In a mantle lantern this part boils the kerosene, about 80 g an hour, with the heat of the mantle. Both its ends are brazed into an upright head, 13 mm in diameter, whose axis is 29 mm from the mantle's. The sockets are 8.1 mm wide, level, 16 mm apart in height, with floors 2.5 mm from the head's axis, and point 70 degrees to either side of the line to the mantle. The mantle hangs from a 21 mm nozzle, and a glass of 42 mm inside radius surrounds it on the same axis; the glass must lift off past this part. For starting, a torch flame rises 21 mm from the head's axis toward the mantle and 26 mm to the side. The part reaches some 300 °C at 3 bar, 6 bar at proof. Build 20,000 a year.

Heat comes from all round the mantle, so the tube goes once round it. Brass C260 tube, 8 x 1 mm, fits the sockets, bends well and brazes to the head. At proof its wall sees only 0.6 x 3 / 1 = 1.8 MPa.

The coil's radius is 29.5 mm. Its inside clears the nozzle widely, its outside stays 6 mm from the glass, and the starting flame, 28 mm from the coil's centre, rises straight under the tube. At 3.7 times the tube's diameter the bend is easy.

The developed length is about 180 mm, with 34 cm² of inner surface. Heating and boiling 80 g an hour takes some 19 W at 0.85 kJ/g, or 0.6 W/cm², which is modest.

The coil climbs 16 mm between the sockets. Each end runs straight and level for about 5 mm, so that it enters its socket squarely.

The part in CadQuery (millimetres):

```python
"""Vaporizer loop. One turn of a helix, blended into two level ends.

The origin is on the head's axis, level with the lantern's foot, 211 mm below the lower socket. X points to the mantle, Z up.
"""

from math import cos, hypot, radians, sin, tan
import cadquery as cq

LOOP_D, LOOP_T, LOOP_R, LOOP_GAP, PORT_Z, PORT_FLOOR = 8, 1, 29.5, 20, (211, 227), 2.5
LOOP_PITCH = (PORT_Z[1] - PORT_Z[0]) / (1 - LOOP_GAP / 180)
PORTS = [
    (cq.Vector(0, 0, z), cq.Vector(sin(radians(LOOP_GAP)), side * cos(radians(LOOP_GAP)), 0))
    for z, side in zip(PORT_Z, (-1, 1))
]

r = LOOP_R
start = PORT_FLOOR

reach = r * tan(radians(LOOP_GAP))
rise = PORT_Z[1] - PORT_Z[0]
trim = 0.02  # share of the helix left out at each end for the blends
coil = (
    cq.Wire.makeHelix(LOOP_PITCH, rise * (1 - 2 * trim), r)
    .moved(
        cq.Location(
            cq.Vector(hypot(r, reach), 0, PORT_Z[0] + trim * rise),
            cq.Vector(0, 0, 1),
            180 + LOOP_GAP + trim * 360 * rise / LOOP_PITCH,
        )
    )
    .Edges()[0]
)

(low, low_dir), (high, high_dir) = PORTS
low_start, low_end = low + low_dir * start, low + low_dir * (reach - 3)
high_start, high_end = high + high_dir * start, high + high_dir * (reach - 3)

path = cq.Wire.assembleEdges(
    [
        cq.Edge.makeLine(low_start, low_end),
        cq.Edge.makeSpline([low_end, coil.startPoint()], tangents=[low_dir, coil.tangentAt(0)]),
        coil,
        cq.Edge.makeSpline([coil.endPoint(), high_end], tangents=[coil.tangentAt(1), high_dir * -1]),
        cq.Edge.makeLine(high_end, high_start),
    ]
)

result = (
    cq.Workplane(cq.Plane(origin=low_start, normal=low_dir))
    .circle(LOOP_D / 2)
    .circle(LOOP_D / 2 - LOOP_T)
    .sweep(path, transition="transformed")
)
```
